- Lower left side of a toy truck's cab, with wheel arch and tank; swung out, it is the robot's forearm and fist.
- Datum: truck centreline, nose, floor (x left, y rearward, z up).
- Elbow: a slit acetal eye, x 22 to 26, bore 5.8 mm, outer radius 5.3, centred at y 43.5, z 31. Its 8 mm wide neck rises from it and swivels about the upright axis x 24, y 43.5, which swings the forearm out. Elbow travel 90°, with stops.
- Torso rail at z 31, y 26.5 to 36: 1.4 mm thick, pointing outward, with a 2 mm bead at x 23.2. The forearm must hold to it when the 113 g toy is lifted by the fist.
- Front wheel: radius 11 at y 30, z 11. Cab side: x 31.5. Upper arm above: z 39.6. Grille edge: x 17.5. Torso side: x 21.5, from y 24.5 to 36. Bumper below the fist: top at z 20.7, back to y 16.
- The hand takes a 5 mm handle, 4 g.
- If forced, it may come off but not break.
- 200,000 yearly.

Seen from outside this is bodywork, so the working features hang behind a 1.5 mm ABS skin whose face is flush with the cab. The shell is moulded open toward the truck's middle. The arch clears the wheel by at least 0.8 mm.

**Elbow.** A 6 mm peg stands on an 8.4 mm boss. Its bead, 0.24 mm proud, snaps through the eye and lets go if the arm is forced. Slot edges 4.1 mm from the axis meet the neck and stop the bend at 0 and 90°.

**Catch.** Two jaws, 7 mm wide, reach in from the skin and snap over the rail. Each opens 0.22 mm over a free length of 7.5 mm: 1.5 × 1.1 × 0.22 / 7.5² = 0.65% strain, which ABS repeats safely. Bending one takes 2300 × 7 × 1.1³ × 0.22 / (4 × 7.5³) = 2.8 N, so on the bead's 35° slope, with friction near 0.35, the pair lets go at about 8 N. The jaws grip the rail 14 mm from the swivel and the fist is 30 mm from it, so the hold at the fist is estimated at 8 × 14 / 30 = 3.7 N against a weight of 1.1 N.

**Fist.** A 5 mm hole, 30 mm from the elbow, runs through a tube with 1.2 mm walls. Its draft narrows it to 4.6 mm at the far end, so a full 5 mm handle may go in only part way; this is to be tested.

The model, in build123d:

```python
"""Forearm left."""

import math
from functools import cache
from build123d import *

ARC = "arc"  # outlines are lists of (u, v), (u, v, corner radius) or (u, v, ARC), a point that an arc passes through
WALL, RIB = 1.5, 1.2
DRAFT, FINE = 1, 0.6  # on walls; on ribs, bores and cab panels
LINE_W, LINE_DEEP = 0.45, 0.35  # panel lines
LEAD, BREAK = 0.3, 0.5  # lead-in chamfers; radius on edges that a hand touches
PLAY = 0.1
GAP = 0.2
PORT_D = 5  # the 5 mm accessory port of action figures
ELBOW_X, ELBOW_Y, ELBOW_Z = 24, 43.5, 31  # forearm swivel and elbow
SIDE = 31.5
ELBOW_T = 4
ELBOW_NECK = 4
ELBOW_PEG_D, ELBOW_CORE_D, ELBOW_BEAD = 6, 2.4, [(0, 0), (0.24, 1.1), (0.24, 1.3), (-0.3, 2.7)]  # the bead: over the peg, and past the eye
FOREARM = [(7.7, 39.1), (3.8, 35.6), (3.8, 23.6), (7, 21.2), (18.5, 21.2), (22.5, 24.6), (35.7, 24.6), (40.3, 18), (41.9, 12.2),
           (51.2, 12.2, 1), (51.2, 38.3, 5.7)]
FOREARM_PLAN = [(18.5, 5.2), (20.3, 3.9), (28.9, 4.9), (SIDE, 8), (SIDE, 55), (18.5, 55)]
FIST_X, FOREARM_X, WRIST_Y, SKIRT_Z = 18.5, 22, 16.9, 23.8
FOREARM_EDGE = [(30, 39.4), (32, 37.4), (32, 39.4)]
KNUCKLE = [(21, 4.6), (21, 3.9), (29.3, 4.1), (32.6, 7), (32.6, 8.2), (31.3, 12.2), (30.5, 12.2), (30.5, 8), (28.5, 5.6)]
KNUCKLE_Z, KNUCKLE_WELL = (25.1, 34.2), [(20, 3), (31.7, 3), (31.6, 6.6), (30.8, 7.3), (28.7, 5), (20, 4.1)]
ARCH = [(15.8, 21.4), (18.4, 21.4), (22.4, 24.8), (35.8, 24.8), (40.4, 18.3), (41.5, 19.4), (36.8, 26.9), (21.3, 26.9)]
TANK, RELIEF = [(42, 12.6), (50.7, 12.6, 0.9), (50.7, 24.7), (42, 24.7)], 1.2
HANDLE = [(28.8, 32.2, 0.4), (33.6, 32.2, 0.4), (33.6, 33.2, 0.4), (28.8, 33.2, 0.4)]
FOREARM_PANELS = [[(15, 22.5), (21.3, 27.6), (21.8, 27.6), (21.8, 34.4), (15, 34.4)], [(39.5, 24.3), (41.6, 20.8), (41.6, 24.3)]]
FOREARM_LINES = [[(32.3, 39.2), (33.1, 36), (47.3, 36), (48.6, 34.5), (48.6, 24.9)], [(26.5, 34.6), (38.2, 34.6), (36.9, 27.3)],
                 [(9.2, 39.2), (10, 36.3), (12.3, 34.6), (15.2, 34.6)], [(14.9, 23), (14.9, 20.8)]]
TANK_LINE = [(43.8, 14.7), (49.4, 23)]
FIST_HOLE, FINGERS = (25.8, 13.3), (26, 29.7, 33.4)  # the hole is for the 5 mm handle
LOCK_JAW = [(30.5, 0.95), (22.95, 1.05), (22.65, 0.8), (22.45, 0.8), (22, 1.15), (22, 2.05), (30.5, 2.15)]  # one of two that snap over the rail
LOCK_JAW_Y, ELBOW_BOSS_D = (25.5, 32.5), 8.4


def spot(axis, at, u, v):
    return Vector({"x": (at, u, v), "y": (u, at, v), "z": (u, v, at)}[axis])


def rect(u0, u1, v0, v1, r=0):
    return [(u0, v0, r), (u1, v0, r), (u1, v1, r), (u0, v1, r)]


def under(outline):
    return [(p[0], -p[1], *p[2:]) for p in reversed(outline)]


def shift(outline, du, dv=0):
    return [(p[0] + du, p[1] + dv, *p[2:]) for p in outline]


def corners(outline):
    """Each point with the directions that lead to and from it."""
    points = [Vector(p[0], p[1]) for p in outline]
    return [(p, (p - points[k - 1]).normalized(), (points[(k + 1) % len(points)] - p).normalized()) for k, p in enumerate(points)]


def mitre(before, after):
    return Vector(-before.Y - after.Y, before.X + after.X) / (1 + before.dot(after))


def inset(outline, by):
    """The outline moved inward all round; its corner radii follow."""
    hand = math.copysign(1, sum(a[0] * b[1] - a[1] * b[0] for a, b in zip(outline, outline[1:] + outline[:1])))
    moved = []
    for (p, before, after), old in zip(corners(outline), outline):
        q, r = p + mitre(before, after) * by * hand, old[2] if len(old) > 2 else 0
        if r and r != ARC:
            r = max(r - by * hand * math.copysign(1, before.cross(after).Z), 0.15)
        moved.append((q.X, q.Y, r))
    return moved


def stroke(path, width=LINE_W):
    """The outline of a line of that width."""
    ends = corners(path)
    ends[0], ends[-1] = (ends[0][0], ends[0][2], ends[0][2]), (ends[-1][0], ends[-1][1], ends[-1][1])
    left, right = ([p + mitre(a, b) * w for p, a, b in ends] for w in (width / 2, -width / 2))
    return [(p.X, p.Y) for p in left + right[::-1]]


def sketch(axis, at, outline):
    chain = []
    for (p, before, after), point in zip(corners(outline), outline):
        r = point[2] if len(point) > 2 else 0
        if r and r != ARC:
            half = math.acos(before.dot(after)) / 2
            middle = p + (after - before).normalized() * r * (1 / math.cos(half) - 1)
            chain += [(p - before * r * math.tan(half), False), (middle, True), (p + after * r * math.tan(half), False)]
        else:
            chain.append((p, r == ARC))
    chain = [(spot(axis, at, p.X, p.Y), on_arc) for p, on_arc in chain]
    edges = []
    for (a, a_on_arc), (b, on_arc), (c, _) in zip(chain, chain[1:] + chain[:1], chain[2:] + chain[:2]):
        if not a_on_arc:
            edges.append(Edge.make_three_point_arc(a, b, c) if on_arc else Edge.make_line(a, b))
    return Face(Wire(edges))


def lean(depth, draft=FINE):
    return abs(depth) * math.tan(math.radians(draft))


def pad(axis, start, end, *outlines, draft=0, mode=Mode.ADD):
    """Extrudes the outlines from start to end; with draft they lean inward on the way."""
    for outline in outlines:
        if draft:
            loft([sketch(axis, start, outline), sketch(axis, end, inset(outline, lean(end - start, draft)))], ruled=True, mode=mode)
        else:
            extrude(sketch(axis, start, outline), abs(end - start), dir=spot(axis, end - start, 0, 0).normalized(), mode=mode)


def pocket(axis, start, end, *outlines, draft=0):
    pad(axis, start, end, *outlines, draft=draft, mode=Mode.SUBTRACT)


def trim(axis, start, end, outline, draft=0):
    pad(axis, start, end, outline, draft=draft, mode=Mode.INTERSECT)


def cushion(axis, start, end, *outlines, draft, r=BREAK):
    """A drafted pad with its far edges rounded."""
    for outline in outlines:
        with BuildPart() as block:
            pad(axis, start, end, outline, draft=draft)
            fillet(block.faces().sort_by(Axis((0, 0, 0), spot(axis, end - start, 0, 0)))[-1].edges(), r)
        add(block.part)


def turn(axis, centre, profile, mode=Mode.ADD):
    """Revolves (radius, place along the axis) about the line through centre."""
    u, v = centre
    if axis == "x":
        face = sketch("y", u, [(p[1], v + p[0], *p[2:]) for p in profile])
    elif axis == "y":
        face = sketch("x", u, [(p[1], v + p[0], *p[2:]) for p in profile])
    else:
        face = sketch("y", v, [(u + p[0], *p[1:]) for p in profile])
    revolve(face, Axis(spot(axis, 0, u, v), spot(axis, 1, 0, 0)), mode=mode)


def boss(axis, centre, root, tip, d, draft=FINE, lead=0, mode=Mode.ADD):
    """A round post, d across at its tip."""
    end = [(d / 2, tip - math.copysign(lead, tip - root)), (d / 2 - lead, tip)] if lead else [(d / 2, tip)]
    turn(axis, centre, [(0, root), (d / 2 + lean(tip - root, draft), root), *end, (0, tip)], mode)


def hole(axis, centre, mouth, floor, d, draft=0, lead=0, far_lead=0):
    """A round hole, d across at its mouth, with lead-in chamfers."""
    way, r = math.copysign(1, floor - mouth), d / 2 - lean(floor - mouth, draft)
    start = [(d / 2 + lead, mouth), (d / 2, mouth + way * lead)] if lead else [(d / 2, mouth)]
    end = [(r, floor - way * far_lead), (r + far_lead, floor)] if far_lead else [(r, floor)]
    turn(axis, centre, [(0, mouth), *start, *end, (0, floor)], Mode.SUBTRACT)


def lines(axis, face, way, *paths):
    """Panel lines in a face that looks toward way (1 or -1)."""
    pocket(axis, face + way, face - way * LINE_DEEP, *map(stroke, paths))


def forearm_steps(mode=Mode.SUBTRACT):
    """The steps in the forearm's rim, and the slot whose ends stop the elbow."""
    pad("x", FIST_X - 1, FOREARM_X, rect(WRIST_Y, 55, 5, 45), draft=DRAFT, mode=mode)
    pad("x", FIST_X - 1, ELBOW_X, rect(30, 55, 5, SKIRT_Z), mode=mode)
    stop = ELBOW_NECK + PLAY
    pad("x", ELBOW_X + ELBOW_T / 2 + 2 * GAP, FIST_X - 1, rect(ELBOW_Y - stop, 55, ELBOW_Z - stop, 45), draft=-FINE, mode=mode)


def forearm_room(wall):
    with BuildPart() as room:
        pad("x", FIST_X - 0.01, SIDE - wall, inset(FOREARM, wall), draft=FINE)
        trim("z", 0, 45, [(10, 3.4 + wall), (28.9 - wall / 2, 4.9 + wall), (SIDE - wall, 8 + wall / 2), (SIDE - wall, 55), (10, 55)])
    return room.part


@cache
def make_forearm_left():
    """The cab's lower side, with wheel arch and tank; its front is the fist."""
    eye, (fx, fy), r = ELBOW_X + ELBOW_T / 2 + PLAY, FIST_HOLE, PORT_D / 2 + RIB
    with BuildPart() as room:
        add(forearm_room(WALL))
        # the fist: wrist wall, curled fingers and the tube round the 5 mm hole
        pocket("x", FIST_X, SIDE, rect(WRIST_Y - RIB, WRIST_Y, 15, 45), draft=-FINE)
        pocket("x", FIST_X + 0.8, SIDE, *(rect(0, WRIST_Y - 1, z - 0.5, z + 0.5) for z in FINGERS), draft=-FINE)
        pocket("z", 15, 45, [(fx, fy - r), (SIDE, fy - r - 0.1), (SIDE, fy + r + 0.1), (fx, fy + r), (fx - r, fy, ARC)])
    with BuildPart() as forearm:
        pad("x", FIST_X, SIDE, FOREARM, draft=FINE)
        trim("z", 0, 45, FOREARM_PLAN)
        pocket("y", 0, 55, FOREARM_EDGE)
        pad("z", *KNUCKLE_Z, KNUCKLE)
        pocket("z", KNUCKLE_Z[0] + 1.4, KNUCKLE_Z[1] - 1.4, KNUCKLE_WELL)
        pocket("x", SIDE - LINE_DEEP, SIDE + 1, *FOREARM_PANELS)
        lines("x", SIDE, 1, *FOREARM_LINES)
        cushion("x", SIDE - 0.6, SIDE + RELIEF, ARCH, TANK, draft=12, r=LEAD)
        pad("x", SIDE - 0.1, SIDE + 0.6, HANDLE, draft=5)
        lines("x", SIDE + RELIEF, 1, TANK_LINE)
        add(room.part, mode=Mode.SUBTRACT)
        forearm_steps()
        for jaw in (LOCK_JAW, under(LOCK_JAW)):
            with BuildPart(mode=Mode.PRIVATE) as lock:
                pad("y", *LOCK_JAW_Y, shift(jaw, 0, ELBOW_Z))
                trim("x", SIDE, FIST_X, rect(*LOCK_JAW_Y, 20, 40), FINE)
            add(lock.part)
        # the elbow's peg, with a flared root and a bead over which the forearm pops off if it is forced
        peg, neck = ELBOW_PEG_D / 2, ELBOW_X - ELBOW_T / 2 + GAP
        taper = lean(eye - neck) / 2
        bead = [(peg - taper + over, neck - past) for over, past in ELBOW_BEAD]
        boss("x", (ELBOW_Y, ELBOW_Z), SIDE - 1, eye, ELBOW_BOSS_D)
        turn("x", (ELBOW_Y, ELBOW_Z), [(0, eye), (peg + LEAD, eye), (peg + taper, eye - LEAD), *bead, (0, bead[-1][1])])
        hole("x", (ELBOW_Y, ELBOW_Z), bead[-1][1], SIDE - WALL, ELBOW_CORE_D, FINE)
        hole("z", FIST_HOLE, FOREARM[0][1], 20, PORT_D, FINE, BREAK)
    return forearm.part


result = make_forearm_left()
```
